Please design the door under the battery of a floor robot. The owner opens it with a screwdriver, and nothing may hang below the floor plate, which runs 10 mm above the ground.

Datum: centre of the opening, at the plate's underside; x runs lengthwise. The opening is 107.5 by 43.5 mm with corner radii of 3.2, and 2 mm deep. Above it a ledge surrounds the battery well, 83 by 39. Screw seats lie at x ±47.5, 4.6 mm up, in recesses of 9.2 mm, for 2.9 mm screws with heads 5.5 by 2.4.

The pack, 70 by 37 mm and 195 g, lies on the door from x -30 to 40. Foam presses it down, and toward -x, with about 3 N each way. The space beyond x -30 is for its lead and must stay free of the pack. 100,000 a year.

The ledge takes any knock from below, so the door only has to carry the pack: 2 N of weight and 3 N of foam. Over the 95 mm between screws, 5 N in the middle gives 119 N mm, and a plate 43 wide and 2 thick sees 119 / 28.7 = 4 MPa. Flat ABS is enough, moulded at 107 by 43 mm, which leaves 0.25 mm all round.

Screw heads must not scrape the ground. Two cups of 8.8 mm rise 2.6 mm above the plate to the screw seats; the heads sink 2.6 mm into them and end just inside the surface, on 2 mm of material.

A rib 1.4 mm thick and 6 high stands just beyond x -30. It stops the pack against the endways foam, so the room for the lead stays open.

With both cups on the centre line, the door would also go on turned end for end: the rib then stands at x 30 to 31.5, under the pack, and tightening the screws presses it into the cells, for it is 6 mm high and the pack has only 1.3 mm of room above. So the cup at x -47.5 lies 10 mm off that line, at y 10. The floor plate's designer is asked to move that seat, with its recess and boss, to y 10 as well; without that the door doesn't fit. On a turned door in line with the opening each screw then stands 10 mm beside its seat, 4 mm clear of the recess, and meets the flat ledge, so neither can be tightened. Pushed 10 mm sideways as well, the turned door would bring both screws under their seats again; but then its long edge overlaps the floor plate by almost 10 mm, and it plainly can't lie flush.

A taller rib wouldn't do instead. At 10 mm it keeps the screws of a level door 2.5 mm short of their seats, but the door tips on it, and the screw farther from the rib still catches.

The part in CadQuery (millimetres):

```python
"""Battery door. Lies flush in the floor, its screws sunk in two cups"""

import cadquery as cq

WALL = 2
RIB = 1.4
DRAFT = 0.6
CLEAR_D = 3.2
FLOOR_Z = 10
FLOOR_TOP = FLOOR_Z + WALL
PACK = (70, 37, 37)
DOOR = (107, 43)
DOOR_SCREW_X = 47.5
DOOR_KEY_Y = 10  # the left cup and its seat lie so far off the centre line that the door fits only one way
PACK_X = 5

DOOR_SEAT_Z = FLOOR_TOP + 2.6

cups = [(DOOR_SCREW_X, 0), (-DOOR_SCREW_X, DOOR_KEY_Y)]

# the plate is widest at its top face
door = (
    cq.Workplane("XY")
    .placeSketch(cq.Sketch().rect(*DOOR).vertices().fillet(3))
    .extrude(WALL, taper=DRAFT)
    .mirror("XY")
    .translate((0, 0, WALL))
)

bosses = (
    cq.Workplane("XY", origin=(0, 0, WALL))
    .pushPoints(cups)
    .circle(8.8 / 2)
    .extrude(DOOR_SEAT_Z - FLOOR_Z - WALL, taper=DRAFT)
)

# holds the pack endways
rib = (
    cq.Workplane("XY", origin=(PACK_X - PACK[0] / 2 - RIB / 2 - 0.05, 0, WALL))
    .rect(RIB, PACK[1] - 6)
    .extrude(6, taper=DRAFT)
)

recesses = cq.Workplane("XY").pushPoints(cups).circle(6.1 / 2).extrude(2.6, taper=DRAFT)

# Cored pin holes.
bores = (
    cq.Workplane("XY", origin=(0, 0, 2.6))
    .pushPoints(cups)
    .circle(CLEAR_D / 2)
    .extrude(6 - 2.6)
)

result = door.union(bosses).union(rib).cut(recesses).cut(bores)
```
